A toy drone's circuit board needs an aerial for its 2.4 GHz link to the handset, up to 30 m away. Here is the room for it.

Datum: the aerial's hole at the board's top face, z up, y to the nose, in mm. The hole is 0.7 in diameter and the board 0.8 thick; the joint is soldered from below. A plastic cover closes the space 9 above the board. Forward of the hole the board runs on for 29.5. A socket 3.5 high stands in the way, from y 4.1 to 8.3, and reaches across x 0.

Keep the aerial clear of the socket, and make it stand by itself. We build 60,000 boards a year, so it should cost next to nothing.

A quarter wave at 2.4 GHz is 300 / 2.4 / 4 = 31 mm. A straight wire of that length would go through the cover, which is 9 mm up. So the wire rises 6.5 mm and then bends forward, to end 25.5 mm from the hole. Along the bend that makes 31.4 mm above the board.

At that height it passes 2.7 mm over the socket, and it ends 4 mm short of the board's front edge.

Copper wire of 0.5 mm solders well, stands by itself and slips into the 0.7 mm hole. The tail goes through the board and 0.5 mm beyond, for the solder. One bend of 1.5 mm radius is the only forming step, which keeps the cost down to wire and a moment on a bending machine.

The part in FreeCAD (millimetres):

```python
"""Aerial. Stands in the board, whose top is z = 0, and bends forward under the cover."""

import math

import FreeCAD as App
import Part
from FreeCAD import Vector

BOARD_T = 0.8
PIN_TAIL = 0.5
AERIAL_D = 0.5
AERIAL_RISE = 6.5
AERIAL_RUN = 25.5
AERIAL_R = 1.5

foot = Vector(0, 0, -BOARD_T - PIN_TAIL)
bend_start = Vector(0, 0, AERIAL_RISE - AERIAL_R)
bend_mid = Vector(
    0,
    AERIAL_R * (1 - math.cos(math.radians(45))),
    AERIAL_RISE - AERIAL_R * (1 - math.sin(math.radians(45))),
)
bend_end = Vector(0, AERIAL_R, AERIAL_RISE)
tip = Vector(0, AERIAL_RUN, AERIAL_RISE)

path = Part.Wire([
    Part.LineSegment(foot, bend_start).toShape(),
    Part.Arc(bend_start, bend_mid, bend_end).toShape(),
    Part.LineSegment(bend_end, tip).toShape(),
])
profile = Part.Wire(Part.makeCircle(AERIAL_D / 2, foot, Vector(0, 0, 1)))

aerial = path.makePipeShell([profile], True, False)

result = aerial
Part.show(result)
```
